This is the loose middle piece of a shaft coupling between two worms in a rotary table. It passes torque between two steel hubs and leaves each shaft free to grow or be shifted along its axis.

- **Hubs:** 42 mm across. Each has two opposite dogs, 8 mm wide and 7.5 long, from radius 12 to the rim. One hub's dogs stand at 90° to the other's.
- **Gap between the hubs' faces:** 8 to 13 mm. All four dogs must stay engaged wherever the piece floats.
- **Offset:** the shafts may lie 0.5 mm off line, so the dogs slide at every turn.
- **Play on the dogs:** about 0.01 mm, since it shows up as lost motion at the spindles.
- **Load:** 14.4 N m at the motor's peak, in both directions; 1500 rpm.
- **Surroundings:** an oil bath, in a tunnel 54 mm across.
- **Yearly need:** 160.

The dogs slide under load at every turn, and they are steel, so the cross is bronze CuSn12.

Its thickness follows from the gap. At 8 mm it just fits between the hubs at their closest. With the hubs 13 apart and the cross against one of them, the other's dogs still reach 2.5 mm into it. A cross 5 thick would drop off them.

Four slots, 8.01 wide, run out through the 42 mm rim. They start at radius 7, with 3.5 corners. Their sides are thus straight from 10.5, and a dog that begins at 12 never meets a corner at 0.5 offset.

The corners leave necks of 7.1 between the slots, which are the weakest sections. At peak a dog presses with 14.4 / (2 × 0.0165) = 436 N. Even if that alone bent a neck, 11 mm away, the neck would see 436 × 11 / (7.1² × 8 / 6) = 71 MPa.

The blank is turned on the end of a bar. All slots are milled there in one holding, which keeps them square to each other, and the piece is parted off.

CAD program (FreeCAD, mm):

```python
"""Coupling cross. Floats between two hubs; their dogs slide in its slots."""

import FreeCAD as App
import Part
from FreeCAD import Vector

COUPLING_D = 42
CROSS_T = 8
DOG_W = 8
DOG_PLAY = 0.01
CROSS_SLOT_FROM = 7
CROSS_SLOT_R = 3.5

slot_w = DOG_W + DOG_PLAY
slot = Part.makeBox(COUPLING_D / 2, slot_w, CROSS_T, Vector(CROSS_SLOT_FROM, -slot_w / 2, 0))
upright = [e for e in slot.Edges if e.BoundBox.ZLength > CROSS_T / 2]
slot = slot.makeFillet(CROSS_SLOT_R, upright)

cross = Part.makeCylinder(COUPLING_D / 2, CROSS_T)
cross = cross.cut([slot.rotated(Vector(0, 0, 0), Vector(0, 0, 1), 90 * i) for i in range(4)])

result = cross
Part.show(result)
```
